Two glass-fibre plates of a quadcopter's frame are clamped by M5 bolts, and something must hold them apart at each bolt. Take the lower plate's top face, on the bolt's axis, as the datum.

- The upper plate's underside is 35 mm above.
- The lower plate is 1.6 mm thick and has a 7.3 mm hole round the bolt.
- The upper plate has a 5.6 mm wide slot that ends at the bolt.
- The nut is tightened to 1.5 N m, which clamps with about 1.5 kN.
- When the frame is lifted off its bolts, the piece must keep its place, so that the frame can be lowered on again.
- Four are used in each frame, 2,000 a year.

A plain tube would carry the clamp load but could slide out of line once the bolt is gone. This one has a spigot, 7.1 mm across and 1.2 mm long, that stands in the lower plate's 7.3 mm hole. It ends 0.4 mm short of the plate's far face, so the shoulder always seats.

I saw it from 6061-T6 tube, 9.5 mm outside and 5.5 mm inside, which needs no machining along its length. Only the ends and spigot are turned, and the 35 mm between shoulder and top is held there.

The wall's area is 47 mm², so 1.5 kN gives 32 MPa. The slotted upper plate touches about 24 mm² of the chamfered end, or some 60 MPa, which glass-fibre laminate bears flatwise. The 0.3 mm chamfers ease the spigot into its hole and the bolt into the bore.

CAD program (CadQuery, mm):

```python
"""Pillar. It stands between the plates round an upright; its spigot keeps it in the bottom plate when the airframe is lifted off."""

import cadquery as cq

PILLAR_D = 9.5
PILLAR_SPIGOT_D = 7.1
PILLAR_SPIGOT_H = 1.2
CLEAR = {2.5: 2.9, 3: 3.4, 4: 4.5, 5: 5.5, 8: 9}  # ISO 273, medium
ARM_H = 35
LEAD_IN = 0.3

bore, spigot, outside = CLEAR[5] / 2, PILLAR_SPIGOT_D / 2, PILLAR_D / 2
pillar = (
    cq.Workplane("XZ")
    .polyline([
        (bore, -PILLAR_SPIGOT_H),
        (spigot, -PILLAR_SPIGOT_H),
        (spigot, 0),
        (outside, 0),
        (outside, ARM_H),
        (bore, ARM_H),
    ])
    .close()
    .revolve(360, (0, 0, 0), (0, 1, 0))
    .faces("<Z or >Z")
    .edges()
    .chamfer(LEAD_IN)
)

result = pillar
```
